Twenty-four tubes in a centrifuge rotor are covered by a round lid that spins with them at 15,060 rpm. In the middle a knob with a 34.96 mm spigot and a 45 mm grip holds it from both sides, and turns a quarter turn to lock while the lid stands still; taking the lid's lower face at the knob as zero, the tubes' caps reach up to about 7.5 mm at 60 mm radius, and the rotor's seal seat lies at 7.5 mm, inside a wall of 66 mm radius. A rubber seal clips over the lid's outer edge and needs 4 mm of height above that seat; the lid is handled daily, wetted with ethanol, autoclaved at 121 °C for 20 minutes, and made 3,000 times a year.

The lid must be light, run true and rise over the caps between a low middle and a higher edge. A dish spun from 1.5 mm 5052-H32 gives this form from one blank, without costly press tools. It is anodised against ethanol and steam.

The outer flat lies 11.5 mm above the inner one, about 4 mm over the caps and 4 mm over the seal's seat. The cone between the flats stiffens the sheet against the seal's push. Bends have 4 mm inside radius, which the sheet follows without thinning much.

The hole is bored to 35 mm after spinning, as it centres the lid with 0.04 mm of play while the knob turns in it. The inner flat reaches past the 45 mm grip, so the knob's slip washer lies on flat metal. The edge at 64.5 mm radius leaves 1.5 mm inside the rotor's wall for the seal.

As a flat disc it would see about 0.83 x 2,680 x (1,577 x 0.0645)² = 23 MPa at the hole, well under this alloy's yield.

The model, in CadQuery:

```python
"""Rotor lid. Its lower face at the knob lies at z = 0.5, so heights here are 0.5 mm more than those counted from that face."""

import math

import cadquery as cq

SPIGOT_D = 35
DISH, DISH_T, DISH_RADIUS = [(SPIGOT_D / 2, 0.5), (26, 0.5), (44, 12), (64.5, 12)], 1.5, 4

# the upper face of the sheet: its bends are shifted inward to keep the thickness even
start, foot, brow, rim = DISH
slope = math.atan2(brow[1] - foot[1], brow[0] - foot[0])
shift = DISH_T * math.tan(slope / 2)
upper_foot = (foot[0] - shift, foot[1] + DISH_T)
upper_brow = (brow[0] - shift, brow[1] + DISH_T)

section = cq.Sketch().polygon(
    [
        *DISH,
        (rim[0], rim[1] + DISH_T),
        upper_brow,
        upper_foot,
        (start[0], start[1] + DISH_T),
        start,
    ]
)
for corner, radius in [
    (foot, DISH_RADIUS + DISH_T),
    (brow, DISH_RADIUS),
    (upper_foot, DISH_RADIUS),
    (upper_brow, DISH_RADIUS + DISH_T),
]:
    section = (
        section.reset()
        .vertices(cq.selectors.NearestToPointSelector((*corner, 0)))
        .fillet(radius)
    )
section.reset()

result = cq.Workplane("XZ").placeSketch(section).revolve(360, (0, 0, 0), (0, 1, 0))
```
